On a yard robot, a steel tower that carries the front attachment is bolted to the front wall of a 3 mm aluminium (5052) tub. The tower tries to tear its upper studs out of that wall. This part spreads their pull into the tub.

What it meets (x from the middle, z from the ground):
- two M6 press-in studs at x = ±140, z = 224, in 6 mm holes
- the inside of the front wall, flat up to z = 244, where the rim's bend begins
- the tub's side walls, 364 mm apart inside

The tower is pulled forward at z = 385, with 1,200 N when driving and at worst 2,500 N held at rest. It bears on its lower studs at z = 120, so each upper stud sees about 1,530 N, or 3,190 N held. The inside of the tub is dry. One per robot, 1,000 a year.

Each stud pulls 1,530 N at 42 mm from a side wall, a bending moment of 64 N m. A 55 mm high strip of the 3 mm wall would see 64,000 / (55 × 3² / 6) = 780 MPa and tear. A plate 8 mm thick and 55 mm high would see 64,000 / (49 × 8² / 6) = 122 MPa across a stud hole, before the wall behind it helps. 5052-H32 yields near 190.

The same alloy as the tub would let it be welded to the front wall and both side walls. But welding softens it for about 25 mm from each weld, so nearly the whole plate, stud holes included, and soft 5052 yields near 90 MPa. An 8 mm plate of it alone would fall short of the 122 MPa when driving, and 2,500 N held would give it 255 MPa, nearly three times what it bears. So the plate is 12 mm thick and of 5083-H111, which welds to the tub as well and keeps its yield of 125 MPa: driving, it sees 64,000 / (49 × 12² / 6) = 54 MPa, and held, 134,000 / (49 × 12² / 6) = 114 MPa. That leaves little to spare, and a pull test must still settle it.

Its studs are asked for 30 mm long instead of 25: plate, wall and tower take up 20 mm, which leaves 10 mm for the lock nut. The circuit board below, whose edge the plate overhangs by 3 mm, goes in tilted, and so do the boards on either side of it, which end flush with the plate's face. The middle board's two front screws have their axes only 2 mm clear of that face, so the screwdriver is leaned back a little. The plate is 363 mm long, which leaves 0.5 mm at each end for fitting, and stops at z = 243, just under the rim's bend.

The outline is laser-cut. The 6 mm holes are smaller than the plate is thick, so they are drilled in a jig for a straight seat.

The model, in build123d:

```python
"""Wall brace. Welded all round behind the front wall and to both side walls, it takes the pull of the tower's upper studs.

It is drawn lying flat: y is the height from the ground, and the face at z = 12 goes against the front wall."""

import math
from build123d import *

SIDES = (1, -1)
SHEET = 3
TUB_X = 185
BRACE_T = 12  # of 5083-H111, which keeps its yield beside the welds
BRACE_Z = (188, 243)
TOWER_STUDS, BRACE_STUDS = ([(s * 140, z) for s in SIDES] for z in (120, 224))


def outline(points, plane=Plane.XY):
    """A face through corners (u, v) or (u, v, radius)."""
    face = Face(Wire.make_polygon([(p[0], p[1]) for p in points]))
    for u, v, *r in points:
        if r and r[0]:
            face = face.fillet_2d(r[0], [min(face.vertices(), key=lambda c: math.hypot(c.X - u, c.Y - v))])
    return plane * (face if face.normal_at().Z > 0 else -face)


def pierce(plane, spots, d, depth=12):
    """Round holes through what lies within `depth` of a plane."""
    return [Solid.make_cylinder(d / 2, 2 * depth, Plane(plane.from_local_coords((u, v, -depth)), z_dir=plane.z_dir)) for u, v in spots]


def rectangle(width, height, radius, plane, u=0, v=0):
    return outline([(u + s * width / 2, v + t * height / 2, radius) for s, t in ((-1, -1), (1, -1), (1, 1), (-1, 1))], plane)


with BuildPart() as part:
    extrude(rectangle(2 * (TUB_X - SHEET) - 1, BRACE_Z[1] - BRACE_Z[0], 2, Plane.XY, 0, sum(BRACE_Z) / 2), amount=BRACE_T)
    add(pierce(Plane.XY, BRACE_STUDS, 6, BRACE_T + 1), mode=Mode.SUBTRACT)

result = part.part
```
